- Pivot at each end of a mower's rear lift shaft, which turns through some 48 degrees. It must go in from outside, with the shaft already between its posts.
- Datum: the shaft's end face. A recess there is 16.1 mm across and 4 mm deep; behind it is an M8 thread, 17 mm deep.
- The post's plain bush, 16 mm bore, lies 5 to 25 mm out.
- A guard's stay hangs on the same pivot, 31.5 to 43.5 mm out, with a 17.5 mm hole. It may stand 2 mm further out, and must not slip off.
- Nothing may stand more than 60 mm out.
- Load: 1 kN across the bush in a bump.
- Rain and dust; 800 a year.

One turned piece of S235 serves as journal and as end stop. The journal is 15.96 mm thick and 49.5 mm long: 4 mm sit in the shaft's recess, which centres it, and the rest passes through bush and stay. It ends 2 mm beyond the stay's nominal face, which covers the frame's scatter.

The head is 32 mm across, too big for the stay's 17.5 mm hole, and 12 mm thick, so it ends 57.5 mm out. An M8 screw through an 8.5 mm bore clamps the cap to the shaft. Its head is sunk in a 14 mm counterbore, 8 mm deep.

The bush sees 1,000 / (16 × 20) = 3.1 MPa. The load acts 15 mm from the shaft's end: 15 N m on the bored journal, 41 MPa.

The part in build123d (millimetres):

```python
"""Rear cap. z = 0 is its inner end, on the floor of the shaft's recess, 4 mm inside the shaft's end face; z points outward."""

import math
from build123d import *

LADDER_X = 361
LADDER_T = 2
STAY_T = 12
JOURNAL_D = 16
POST_W = 32
REAR_POST_X = 318
FRAME_PLAY, SHAFT_PLAY, SHAFT_SHIM = 2, 0.5, 2  # a welded post may stand so far off; the rear shaft is shimmed to suit
REAR_END = REAR_POST_X - SHAFT_PLAY - SHAFT_SHIM
PLUG_RECESS = 4
STAY_X = LADDER_X - LADDER_T - STAY_T / 2


def outline(*corners):
    """A face through corners (x, y), rounded where a radius follows."""
    points, edges, ends = [Vector(c[0], c[1]) for c in corners], [], []
    for k, corner in enumerate(corners):
        p, radius = points[k], corner[2] if len(corner) > 2 else 0
        if not radius:
            ends.append((p, p))
            continue
        a, b = (points[k - 1] - p).normalized(), (points[(k + 1) % len(points)] - p).normalized()
        half = math.acos(a.dot(b)) / 2
        ends.append((p + a * radius / math.tan(half), p + b * radius / math.tan(half)))
        edges.append(Edge.make_three_point_arc(ends[-1][0], p + (a + b).normalized() * (radius / math.sin(half) - radius), ends[-1][1]))
    edges += [Edge.make_line(a[1], b[0]) for a, b in zip(ends, ends[1:] + ends[:1]) if (a[1] - b[0]).length > 1e-6]
    face = Face(Wire(edges))
    return face if face.normal_at().Z > 0 else -face


def turned(*corners):
    """Half the section of a round piece, as (radius, z); a third number chamfers that corner."""
    points = []
    for k, c in enumerate(corners):
        p = Vector(c[0], c[1])
        ways = [(Vector(*n[:2]) - p).normalized() for n in (corners[k - 1], corners[(k + 1) % len(corners)])]
        points += [tuple(p + w * c[2])[:2] for w in ways] if len(c) > 2 else [c]
    return Plane.XZ * outline(*points)


def pivot_cap(journal, head):
    r = JOURNAL_D / 2 - 0.02
    with BuildPart() as cap:
        revolve(turned((4.25, 0), (r, 0, 0.5), (r, journal), (POST_W / 2, journal, 0.5), (POST_W / 2, journal + head, 1.5), (7, journal + head, 0.4), (7, journal + head - 8), (4.25, journal + head - 8)), Axis.Z)
    return cap.part


REAR_CAP = (PLUG_RECESS + STAY_X + STAY_T / 2 + FRAME_PLAY - REAR_END, 12)

result = pivot_cap(*REAR_CAP)
```
